Each rear wheel of a robotic lawn mower has a motor and a planetary gear inside its hub, and this part is the turning housing that joins the gear to the wheel, carries up to 100 N of weight and 11 N m, and keeps out mud and hose water. Along the axle from the tyre's middle plane, outward positive, it holds a bearing of 19 mm outside diameter from 14 to 19 and a ring gear of 118 mm from -12 to 11, which steps down to 114 mm as far as 14.5 with six notches 6.5 mm wide; a cover with a 117.9 mm spigot closes it at -18, and the wheel's rim, bored 125.6 mm, seats at 11, both with six 4.4 mm holes on a 67.5 mm radius. The space is free to radius 74 and, near the axis, out to 24; 120,000 are needed a year.

Bearing, gear and cover must share one axis, and the wall must be tight. I die cast the shell in A380 as a closed cup and turn the seam, the 118 mm bore and the bearing seat in one chucking, so that they run true to each other. The outer end stays closed, so no seal is needed there. The wall is about 3.5 to 4 mm thick, and 2 mm at the middle of the closed end.

Six dogs, 6 mm wide, engage the ring gear's notches. At 11 N m each takes 11,000 / (6 x 56) = 33 N, so the torque doesn't depend on the press fit.

Six lugs on the 67.5 mm radius run from the seam to the rim's seat, 29 mm long, and are tapped M4 from both ends. The same lugs hold the cover on one side and the wheel on the other, and no screw hole enters the sealed room.

CAD program (CadQuery, mm):

```python
"""Hub shell."""

import math
import cadquery as cq

BEARING_PRESS = 0.008
TAP_DRILL, TAP_RUN = {3: 2.5, 4: 3.3}, 1.2  # for M3 and M4 in the die castings, and how far the drill goes past the thread
END_BEARING_Z, END_FLOAT = 14, 0.6  # the end bearing slides on the axle, against a wave washer
AXLE_STEPS = [(17, -80), (19.5, -18), (17, -14), (15, -2), (12, 3), (9.98, END_BEARING_Z - END_FLOAT), (0, 19)]  # diameter, where it begins
END_BEARING = (10, 19, 5)
HUB_BORE, HUB_SEAM, HUB_LUG_END, HUB_SCREW_R, HUB_SCREWS, HUB_THREAD = 118, -18, 11, 67.5, 6, 10
RING_DOG = 6


def lean(height, draft):
    return abs(height) * math.tan(math.radians(draft))


def turned(profile):
    """A profile (r, z), revolved about z."""
    return cq.Workplane("XZ").polyline(profile).close().revolve(360, (0, 0), (0, 1))


def tapped_holes(d, end, mouth):
    """Blind threads, with the point of the tapping drill beyond their end."""
    way, r = math.copysign(1, end - mouth), TAP_DRILL[d] / 2
    floor = end + way * TAP_RUN
    pin = turned([(0, mouth), (d / 2, mouth), (d / 2, end), (r, end), (r, floor), (0, floor + way * lean(r, 31))]).val()
    return cq.Workplane("XY").polarArray(HUB_SCREW_R, 0, 360, HUB_SCREWS).eachpoint(lambda loc: pin.moved(loc))


def lug_outline(z, grow):
    x0, x1, y, r = 60 - grow, HUB_SCREW_R + 4.5 + grow, 4.5 + grow, 4.3 + grow
    return (
        cq.Workplane("XY", origin=(0, 0, z))
        .moveTo(x0, -y)
        .lineTo(x1 - r, -y)
        .tangentArcPoint((x1, r - y), relative=False)
        .lineTo(x1, y - r)
        .tangentArcPoint((x1 - r, y), relative=False)
        .lineTo(x0, y)
        .close()
        .val()
    )


def hub_lug(tip, root, draft):
    return cq.Workplane(obj=cq.Solid.makeLoft([lug_outline(root, lean(root - tip, draft)), lug_outline(tip, 0)], True))


def rib(r0, r1, thick, tip, root, draft):
    """A straight rib along x, thick at the tip."""
    grow = 2 * lean(root - tip, draft)
    return (
        cq.Workplane("XY", origin=((r0 + r1) / 2, 0, tip))
        .rect(r1 - r0, thick)
        .workplane(offset=root - tip)
        .rect(r1 - r0 + grow, thick + grow)
        .loft(ruled=True)
    )


def hub_shell_casting():
    r, bearing, seat, floor = HUB_BORE / 2, END_BEARING_Z, (END_BEARING[1] - BEARING_PRESS) / 2, AXLE_STEPS[6][1]
    shell = turned([
        (0, 22), (12.5, 22), (12.8, 18.5), (r + 3.5, 18.5), (r + 4.2, HUB_SEAM), (r + 0.5, HUB_SEAM), (r, HUB_SEAM + 0.5), (r, HUB_LUG_END),
        (r - 1.5, HUB_LUG_END), (r - 1.7, 15), (13.2, 15), (13, bearing), (seat + 0.5, bearing), (seat, bearing + 0.5), (seat, floor),
        (8, floor), (7.8, floor + 1), (0, floor + 1),
    ])
    for rim, fillet in [(12.5, 2), (12.8, 1), (r + 3.5, 2.5), (r - 1.7, 1)]:
        shell = shell.edges("%CIRCLE").filter(lambda e: abs(e.radius() - rim) < 0.01).fillet(fillet)

    lug = hub_lug(HUB_LUG_END, HUB_SEAM, 1)
    dog = rib(r - 4.5, r, RING_DOG, HUB_LUG_END + 0.5, 16, 3)
    for k in range(HUB_SCREWS):
        angle = 360 * k / HUB_SCREWS
        shell = shell.union(lug.rotate((0, 0, 0), (0, 0, 1), angle))
        shell = shell.union(dog.rotate((0, 0, 0), (0, 0, 1), 30 + angle))
    return shell


result = (
    hub_shell_casting()
    .cut(tapped_holes(4, HUB_SEAM + HUB_THREAD, HUB_SEAM))
    .cut(tapped_holes(4, HUB_LUG_END - HUB_THREAD, HUB_LUG_END))
)
```
